A long shaft inside a robot's forearm carries the drive for the tool flange from a spur gear at the back to a bevel gear at the front. Distances count forward from the spur gear's rear face.
- The spur gear lies from 0 to 16 mm and the bevel gear, at its bore, from 1,232 to 1,251 mm. The bevel's teeth reach on to 1,256 mm, round a recess at least 44 mm wide. Both gears have 20 mm bores with 6 mm keyways, ground 0.02 mm under size and warmed on to grip the shaft, and must be held endways.
- Between them the shaft runs inside a hollow shaft: in needle bearings of 20 mm bore at 20 to 36 and 1,212 to 1,228 mm, and in a plain bush at 624 to 644 mm.
- A needle thrust bearing lies between each gear and the hollow shaft's end, at 16 to 20 and 1,228 to 1,232 mm.
- A fixed plate stands 5 mm behind the spur gear.
- Peak torque is 70 N m, top speed 1,410 rpm.
- The needles run directly on the shaft.
- 1,500 a year.

Needles that run directly on the shaft call for a hard, ground surface, and every bore is 20 mm. Ground bar of hardened shaft steel gives both, so the shaft is cut to 1,257 mm with an abrasive wheel and keeps one diameter throughout.

A key seat leaves 16.5 mm of the diameter. Even a plain round of that size would twist with only 16 × 70,000 / (π × 16.5³) = 79 MPa at 70 N m. Between the bearings alone, 1,192 mm apart, it would whirl at about 1,700 rpm, too near its 1,410. The bush halves the span and raises that about fourfold.

A closed key seat, 6 mm wide, 14 mm long and 3.5 mm deep, lies under each gear. The thrust bearings stop the gears from moving inward. Outside each gear a groove of 19 mm by 0.9 mm takes a flat spiral ring, 0.2 mm clear of the gear's face. Groove and end together need only 3 mm, which leaves 2 mm to the fixed plate. A nut would not fit there.

CAD program (CadQuery, mm):

```python
"""Inner shaft, along z, which counts forward; z = 0 lies 220 mm ahead of the spur gear's rear face."""

import cadquery as cq

FOREARM_L = 1360
RING_PLAY = 0.2  # between a retaining ring's groove and what it retains
SHAFT_D = 20
KEY_W, KEY_DEPTH = 6, 3.5
RING_FLOOR, RING_W, RING_END = 19, 0.9, 3  # groove diameter and width, and the shaft's length beyond the gear

SIDE_TEETH, SIDE_MODULE = 60, 2.5  # spur gears further on, whose centre distances place the bevel gear's apex
IDLER_X = -SIDE_TEETH * SIDE_MODULE
CROSS_X = 2 * IDLER_X

GEAR_W = 16
GEAR_PLANE = -204  # front face of this shaft's spur gear
MITRE_DISH = 29  # from the bevel gear's apex down to its front face

APEX_X = FOREARM_L + CROSS_X
KEY_L = 14
SHAFT_LEAD = 0.4
INNER_FACES = (GEAR_PLANE - GEAR_W, APEX_X - MITRE_DISH)
INNER_ENDS = (INNER_FACES[0] - RING_END, INNER_FACES[1] + RING_END)
INNER_KEYS = (INNER_FACES[0] + 1, INNER_FACES[1] - 1 - KEY_L)
INNER_GROOVES = (INNER_FACES[0] - RING_PLAY - RING_W, INNER_FACES[1] + RING_PLAY)

shaft = (
    cq.Workplane("XY", origin=(0, 0, INNER_ENDS[0]))
    .circle(SHAFT_D / 2)
    .extrude(INNER_ENDS[1] - INNER_ENDS[0])
    .faces("<Z or >Z")
    .edges()
    .chamfer(SHAFT_LEAD)
)

# Retaining ring grooves
for z in INNER_GROOVES:
    ring = (
        cq.Workplane("XY", origin=(0, 0, z))
        .circle(SHAFT_D / 2 + 1)
        .circle(RING_FLOOR / 2)
        .extrude(RING_W)
    )
    shaft = shaft.cut(ring)

# Closed key seats along z in the +x side
for z in INNER_KEYS:
    seat = (
        cq.Workplane("YZ", origin=(SHAFT_D / 2 - KEY_DEPTH, 0, z + KEY_L / 2))
        .slot2D(KEY_L, KEY_W, 90)
        .extrude(KEY_DEPTH + 1)
    )
    shaft = shaft.cut(seat)

result = shaft
```
